Neither rain nor a water jet may get into a drone's nose where the radar's round base comes up through the top cover; the drone is rated IP55. The seal lies between a flat metal deck and the cover's inner face 3.5 mm above it; from the radar's axis the deck reaches 60 mm forward and 46 mm back and is about 66 mm or more to each side, the radar's base is 111 mm across at this height, and four of the cover's screw posts, 13 mm across, come down at x = ±58, 42 mm forward and 34 mm back. Under the deck, 28 to 34 mm behind the axis, a foam wall closes the nose; what lies behind it may get wet. The cover is taken off for service and must seal again, and 50,000 seals a year are required.

The gap is flat and low, so a sheet seal fills it: closed-cell EPDM foam, die-cut, with adhesive that holds it to the deck when the cover comes off.

It is 5 mm thick and of a soft grade, so the cover squeezes it by 1.5 mm, or 30%. Foam of 4 mm would be squeezed by only 0.5 mm, or 12.5%, enough for running water but not for the jet that IP55 calls for. At 30% soft foam presses back with about 0.03 N/mm², so the 4,500 mm² of it that lie over the deck push the cover up with about 135 N, or 34 N at each of its four screws. They hold that easily, but ahead of the base the cover is a strip only 7.5 mm wide and 2.5 mm thick, which can bow up by nearly 1 mm between its screws. The foam there is then hardly squeezed more than foam of 4 mm would be. The main seal is round the base itself: the hole is 109.6 mm, so the foam is stretched by over 1 mm and hugs it. The four post holes are 12 mm, 1 mm under size, for the same reason.

Round the base that stretch is only about 1%, which does not keep out a jet, so a bead of butyl sealant joins the foam to the base; silicone hardly holds on EPDM. The butyl is a solvent-free grade, because solvent can crack the base's ASA. The bead is laid round the base's foot before the foam goes on, so that it does not stick to the cover. A jet test must still show that the cover stays down on the foam; if it does not, the cover needs a rib along its front edge, ahead of the deck.

The outline is 133.2 × 118.5 mm with 12 mm corners. Behind the base only 3.7 mm of foam closes the ring, and there it overhangs the deck by about 12 mm. That strip is the weak spot, and it needs care in handling. With no deck under it, it is not properly squeezed either, but water that gets past it drips behind the foam wall, outside the nose. Outside each post hole the foam is narrower still, 2.6 mm; the deck backs it there, but until it is glued down it needs the same care.

CAD program (FreeCAD, mm):

```python
"""Radar seal."""

import FreeCAD as App
import Part
from FreeCAD import Vector

COVER_SCREWS = [(x, y) for x in (-58, 58) for y in (-414, -338)]
RADAR_Y = -372
RADAR_D = 112

RADAR_SEAL, RADAR_SEAL_T = (-66.6, 66.6, -60, 58.5, 12), 5  # soft foam, which the cover squeezes to 3.5
RADAR_SEAL_HOLES = [(0, 0, RADAR_D - 2.4)] + [(x, y - RADAR_Y, 12) for x, y in COVER_SCREWS]

x0, x1, y0, y1, r = RADAR_SEAL
seal = Part.makeBox(x1 - x0, y1 - y0, RADAR_SEAL_T, Vector(x0, y0, 0))
seal = seal.makeFillet(r, [e for e in seal.Edges if e.BoundBox.ZLength > RADAR_SEAL_T / 2])
for x, y, d in RADAR_SEAL_HOLES:
    seal = seal.cut(Part.makeCylinder(d / 2, RADAR_SEAL_T, Vector(x, y, 0)))

result = seal
Part.show(result)
```
